A toy's trigger should click as it is pulled, but must not lock. This small part makes the sound. Datum: lower inner corner of its pocket, X away from the moving stem, Y up; mm.

- Pocket: in the handle, 1.5 along X, 6 along Y and 13.2 deep. One handle half must hold the part while the other is fitted; that half only caps it, and its share of the pocket is 0.1 wider on each side, 1.7 by 6.2.
- Stem: slides along Y, both ways, past the pocket. Its seven teeth are 3 wide, 0.8 high, at 2.4 pitch, with 45° flanks. Their roots lie at X −1.6 and their crests at X −0.8.
- The teeth pass Y 16 during the pull.
- A rib of the handle lies at Y 19.9.
- It rubs dry on ABS, at every squeeze.
- 100,000 are needed a year.

Clicking without locking asks for a light spring with equal slopes both ways. A tongue 0.8 mm thick and 4 mm wide rises from the root and carries a nose with 45° flanks at Y 16. The nose stops 0.2 mm short of the tooth roots, so each tooth lifts it by 0.6 mm.

Over the free 10 mm, that strains the tongue by 3 × 0.8 × 0.6/(2 × 10²) = 0.7%. Acetal stands this many times over and slides dry on ABS. The force is about 1 N, too little to hold the trigger.

The root fills the pocket in the half that holds it. On one half of its depth, two small round ribs stand 0.2 mm proud and wedge it in that handle half. The other half has none, and 0.1 mm of room on each side, so the second half of the handle slips over it.

A two-plate mould makes it, gated at the root so that the melt runs along the tongue and leaves no weld line where it bends.

The part in CadQuery (millimetres):

```python
"""Clicker. A tongue whose nose rides over the stem's teeth; it clicks, and holds nothing."""

import cadquery as cq

RIB_DRAFT = 0.6
SEAT = 0.1
HANDLE_T = 16
HANDLE_WALL = 1.4
TOOTH_ROOT = 7.2
CLICKER_X = 8.8
CLICKER_L = 16
CLICKER_T = 0.8
CLICKER_W = 4
CLICKER_ROOT_T = 1.5
CLICKER_ROOT_L = 6
CLICKER_CRUSH = 0.2
CRUSH_D = 1.2

nose = CLICKER_X - TOOTH_ROOT - 2 * SEAT
root = (
    cq.Workplane("XY")
    .rect(CLICKER_ROOT_T, CLICKER_ROOT_L, centered=False)
    .extrude(HANDLE_T / 2 - HANDLE_WALL - SEAT, taper=RIB_DRAFT)
    .mirror("XY", union=True)
)
tongue = (
    cq.Workplane("XY")
    .polyline([
        (0, CLICKER_ROOT_L / 2),
        (CLICKER_T, CLICKER_ROOT_L / 2),
        (CLICKER_T, CLICKER_L + nose + SEAT),
        (0, CLICKER_L + nose + SEAT),
        (-nose, CLICKER_L + SEAT),
        (-nose, CLICKER_L - SEAT),
        (0, CLICKER_L - nose - SEAT),
    ])
    .close()
    .extrude(CLICKER_W / 2, both=True)
)
crush = (
    cq.Workplane("XY")
    .pushPoints([(CLICKER_ROOT_T + CLICKER_CRUSH - CRUSH_D / 2, y) for y in (CRUSH_D, CLICKER_ROOT_L - CRUSH_D)])
    .circle(CRUSH_D / 2)
    .extrude(HANDLE_T / 2 - HANDLE_WALL - 1, taper=RIB_DRAFT)
    .mirror("XY")
)  # they wedge its root in the handle's back half

result = root.union(tongue).union(crush)
```
